Bring the light of a small status lamp out through the roof of a drone's sensor housing, and close the opening against dust.

The roof has a recess of 7 x 5.2 mm, 0.3 mm deep. In its centre a hole of 1.68 mm along the recess and 2.48 mm across goes through the remaining 1.1 mm of black plastic. The lamp sits on a circuit board 7.6 mm below the recess floor. A sensor part overhangs one end of the recess. Its sloping underside is 1.4 mm above the roof at 1.7 mm from the recess's centre, and 0.83 mm at the recess's end. When the lamp is off, the window should look dark. It carries no load beyond handling, and 100,000 are needed each year.

The window must pass light yet look dark, so it is injection moulded in tinted polycarbonate.

The head is 5 x 3.2 x 1.1 mm with 0.5 mm corners. It stands 0.8 mm above the roof, below the lowest point of the overhang. It overlaps the hole on every side, which leaves a land for glue and covers the gap. The top edge has a 0.2 mm chamfer.

Underneath, a peg of 1.6 x 2.4 mm fills the hole with 0.04 mm to spare on each side, so it also centres and squares the head. The peg is 2 mm long and comes out 0.9 mm below the roof, where it collects light that the hole's black walls would otherwise swallow. A 0.3 mm chamfer leads it in. The shape draws straight from a mould parted at the underside of the head.

CAD program (build123d, mm):

```python
"""Status lens."""

from build123d import *

DRAFT = 1.2
STATUS_LENS, STATUS_PEG = (5, 3.2, 1.1), (1.6, 2.4)


def outline(points, radius=0):
    """A flat face through the points, with round corners."""
    face = Face(Wire.make_polygon([(*p, 0) for p in points]))
    return face.fillet_2d(radius, face.vertices()) if radius else face


def oblong(xs, ys, radius=0):
    return outline([(xs[0], ys[0]), (xs[1], ys[0]), (xs[1], ys[1]), (xs[0], ys[1])], radius)


def prism(face, z0, z1, draft=DRAFT):
    """The face at height z0, drawn to z1 and narrowing that way."""
    if not draft:
        return Solid.extrude(Pos(0, 0, z0) * face, (0, 0, z1 - z0))
    solid = Solid.extrude_taper(face, face.normal_at() * abs(z1 - z0), draft)
    return Pos(0, 0, z0) * (solid if solid.center().Z * (z1 - z0) > 0 else solid.mirror(Plane.XY))


def block(xs, ys, zs):
    return prism(oblong(xs, ys), *zs, 0)


with BuildPart() as lens:
    with BuildSketch():
        RectangleRounded(*STATUS_LENS[:2], 0.5)
    extrude(amount=STATUS_LENS[2])
    chamfer(lens.faces().sort_by(Axis.Z)[-1].edges(), 0.2)
    add(block(*[(-size / 2, size / 2) for size in STATUS_PEG], (-2, 0)))  # its peg, which brings the light up
    chamfer(lens.faces().sort_by(Axis.Z)[0].edges(), 0.3)

result = lens.part
```
